Inside a pleated oil filter, one part holds the medium up against the pressure and lets the clean oil through. Datum: its lower end.

- The pleats wrap tightly on a 50 mm diameter.
- It stands between two flat metal seats 470 mm apart. At the upper one a 47.3 mm neck reaches 6.8 mm inside it; at the lower one a 47.3 mm foot centres it.
- Epoxy surrounds the outside for 4.3 mm at each end and must not run through.
- A lengthwise adhesive seam, about 2 mm wide, needs unbroken surface along the full length.
- Pressure: 10.3 bar from outside, without yielding or buckling. End load: up to 4.55 kN.
- Flow: 200 l/min inward, leaving at one end below 3 m/s.
- Mineral oil with traces of water, -10 to +100 °C.
- The shop's tumbler is too short for this part. 6,000 a year.

Buckling sets the wall. In 1.2 mm stainless 304 a plain tube of this size holds about 63 bar. The holes leave a little under half of that stiffness, so I expect about 28 bar, to be tested. A 0.8 mm wall would drop to about 8 bar and fail.

The sheet is punched flat with a cluster tool, rolled, butt-welded and planished flush. It is then brushed inside and out, since it cannot be tumbled.

Holes of 5 mm at 8 mm, staggered, open 35% of the field and leave 3 mm webs. Hoop stress in those webs is about 57 MPa. A row of 18 holes leaves 76 mm², so the end load gives 60 MPa.

The holes start 7.3 mm from each end, past both the epoxy and the neck. Beside the weld at least 4 mm stays plain on each side, which takes the adhesive seam. The 47.6 mm bore carries the flow at 1.9 m/s.

The part in CadQuery (millimetres):

```python
"""Core. Rolled from perforated sheet; the butt weld along +x is planished flush."""

from math import degrees, sqrt
import cadquery as cq

PACK_L = 470
CORE_D, CORE_T = 50, 1.2  # bears the collapse rating
CORE_MID_R = (CORE_D - CORE_T) / 2
HOLE_D, HOLE_PITCH = 5, 8  # staggered at 60 degrees, 35% open
ROW_PITCH = HOLE_PITCH * sqrt(3) / 2
HOLES_A_ROW, ROWS = 18, 66  # plain margins at the seam and in the epoxy


def core_holes():
    """(way round from opposite the seam, height) of each hole, on the sheet's middle."""
    return [((i - (HOLES_A_ROW - 1) / 2 + (row % 2 - 0.5) / 2) * HOLE_PITCH, PACK_L / 2 + (row - (ROWS - 1) / 2) * ROW_PITCH)
            for row in range(ROWS) for i in range(HOLES_A_ROW)]


punch = (
    cq.Workplane("YZ", origin=(CORE_MID_R - CORE_T, 0, 0))
    .circle(HOLE_D / 2)
    .extrude(2 * CORE_T)
    .val()
)
holes = (
    cq.Workplane("XY")
    .pushPoints([cq.Location((0, 0, z), (0, 0, 1), 180 + degrees(s / CORE_MID_R)) for s, z in core_holes()])
    .eachpoint(lambda loc: punch.moved(loc))
)

core = (
    cq.Workplane("XY")
    .circle(CORE_D / 2)
    .circle(CORE_D / 2 - CORE_T)
    .extrude(PACK_L)
    .cut(holes)
)

result = core
```
